Design the rotating hub between a wrist gearmotor and a gripper. Datum is the front face of the fixed sleeve, 40 mm across, that it runs in.

Behind the face:
- a 6803 bearing (17 x 26 x 5) from 0 to 5 mm, and a 6800 (10 x 19 x 5) from 11.7 to 16.7 mm, both put on from the rear;
- the motor's 3 mm flatted shaft, its tip 6 mm deep;
- a radial M4 tapped hole in the sleeve, its axis 7.9 mm behind the face and, seen from the front, 30 degrees clockwise from the dowel named below, the only way in from the side.

In front:
- the gripper's palm plate at 6 mm, with two M3 screws 16 mm apart, 12 mm off the axis;
- a fixed 3 mm dowel, 16 mm off the axis, opposite the two screws in mid-position, its tip at 5.5 mm.

The hub must turn 90 degrees each way and stop there on the dowel. Roll torque peaks at 0.5 N m, bending is under 1 N m, and the gripper must not pull out. We build one a year.

Bending of 1 N m over bearings 11.7 mm apart is about 85 N each, so 6061 is ample. The hub is one turned piece, stepped so that both bearings go on from the rear: 10 mm, then 16 mm, which passes the 6803's bore, then 17 mm up to a 19.5 mm shoulder that touches only its inner ring.

The side hole decides the middle. An M3 set screw onto the shaft's flat sits right under it, in a groove 4.15 mm wide with an 11 mm floor. Once that is tight, an M4 screw in the same hole stands in the groove and stops the hub pulling out.

The flange is 35 mm across and 4.5 mm thick, which gives the palm screws their thread. A 6 mm notch milled round half of it takes the dowel. Its ends stop the roll, with 0.5 / 0.016 = 31 N on the pin at peak torque.

CAD program (build123d, mm):

```python
"""Wrist hub. z runs forward along its axis, and the sleeve's front face is at z = 31."""

import math
from build123d import *

WRIST_TO = 31
HUB_FACE = 37
ROLL_REAR = 14.3
ROLL_SET_ANGLE = 150
ROLL_GROOVE = (11, 4.15)
ROLL_GROOVE_FROM = 21
ROLL_RANGE = (-90, 90)
ROLL_PIN = (3, 12)
ROLL_PIN_R = 16
PALM_SCREWS = ((-8, 12), (8, 12))
BEARINGS = {
    "6000": (10, 26, 8, 15.1), "6001": (12, 28, 8, 17.1), "6800": (10, 19, 5, 12.9), "6803": (17, 26, 5, 19.9), "6805": (25, 37, 7, 28.8), "6902": (15, 28, 7, 19.2),
}
SEAT_PRESS = 0.01
Z = Vector(0, 0, 1)
HIGH = (Align.CENTER, Align.CENTER, Align.MAX)
CUT = Mode.SUBTRACT


def sin(a):
    return math.sin(math.radians(a))


def cos(a):
    return math.cos(math.radians(a))


def on(x, y, z, way=Z, along=None):
    """A place whose z points along way and whose x points along along."""
    return Location(Plane((x, y, z), x_dir=along, z_dir=way))


def radial(r, angle, z):
    return on(r * cos(angle), r * sin(angle), z, (cos(angle), sin(angle), 0), Z)


def drill(places, d, depth):
    with Locations(*places):
        Cylinder(d / 2, depth, align=HIGH, mode=CUT)


def lathe_outline(start, outside, inside=(), edge=0.3):
    """Half section (r, z) of a turned piece. outside, inside: (diameter, length) from z = start upward. Outer corners get a lead-in chamfer."""
    def run(steps):
        z, points = start, []
        for d, length in steps:
            points += [(d / 2, z), (d / 2, z + length)]
            z += length
        return points

    out, bore = run(outside), run(inside or [(0, sum(length for _, length in outside))])
    sharp = [q for q in bore[1:-1] if q[0] < 7]
    for k in range(2, len(out) - 2, 2):
        if out[k][0] < min(out[k - 1][0], out[k + 2][0]):  # a groove keeps the edge of its lower wall
            sharp += [q for q in (out[k - 1], out[k + 2]) if q[0] <= min(out[k - 1][0], out[k + 2][0])]
    corners, points = out + bore[::-1], []
    for a, b, c in zip(corners[-1:] + corners, corners, corners[1:] + corners[:1]):
        u, v = Vector(b) - Vector(a), Vector(c) - Vector(b)
        if edge and b[0] > 0 and b not in sharp and u.cross(v).Z > 0 and min(u.length, v.length) > 3 * edge:
            points += [tuple(Vector(b) - u.normalized() * edge)[:2], tuple(Vector(b) + v.normalized() * edge)[:2]]
        else:
            points.append(b)
    return points


def half_section(*turned):
    with BuildSketch(Plane.XZ) as s:
        Polygon(*lathe_outline(*turned), align=None)
    return s.sketch


def arc_slot(r, start, end, width):
    with BuildLine(mode=Mode.PRIVATE) as track:
        CenterArc((0, 0), r, start, end - start)
    with BuildSketch(mode=Mode.PRIVATE) as s:
        SlotArc(track.edge(), width)
    return s.sketch


def stop_slot(r, start, end, pin, play):
    """Sizes of an arc slot whose ends stop a pin at the angles start and end."""
    short = 2 * math.degrees(math.asin(play / 2 / r))
    return r, start + short, end - short, pin + 2 * play


def journal(size):
    """Diameter and length of the shaft inside a bearing."""
    return BEARINGS[size][0] + SEAT_PRESS, BEARINGS[size][2]


ROLL_SET = ROLL_GROOVE_FROM + ROLL_GROOVE[1] / 2
ROLL_FLANGE = HUB_FACE - WRIST_TO - 1.5
WRIST_HUB = (
    ROLL_REAR,
    [(journal("6800")[0], 5.5), (16, ROLL_GROOVE_FROM - ROLL_REAR - 5.5), ROLL_GROOVE, (journal("6803")[0], WRIST_TO - ROLL_GROOVE_FROM - ROLL_GROOVE[1]), (19.5, 1.5), (35, ROLL_FLANGE)],
    [(3, 12), (5, HUB_FACE - ROLL_REAR - 12)],
)
ROLL_SLOT = stop_slot(ROLL_PIN_R, 180 - ROLL_RANGE[1], 180 - ROLL_RANGE[0], ROLL_PIN[0], 1.5)

with BuildPart() as p:
    revolve(half_section(*WRIST_HUB), Axis.Z)
    drill([radial(ROLL_GROOVE[0] / 2, ROLL_SET_ANGLE, ROLL_SET)], 3, ROLL_GROOVE[0] / 2)
    drill([on(z, y, HUB_FACE) for y, z in PALM_SCREWS], 3, ROLL_FLANGE)
    extrude(arc_slot(*ROLL_SLOT).moved(Pos(0, 0, HUB_FACE)), -ROLL_FLANGE, mode=CUT)

result = p.part
```
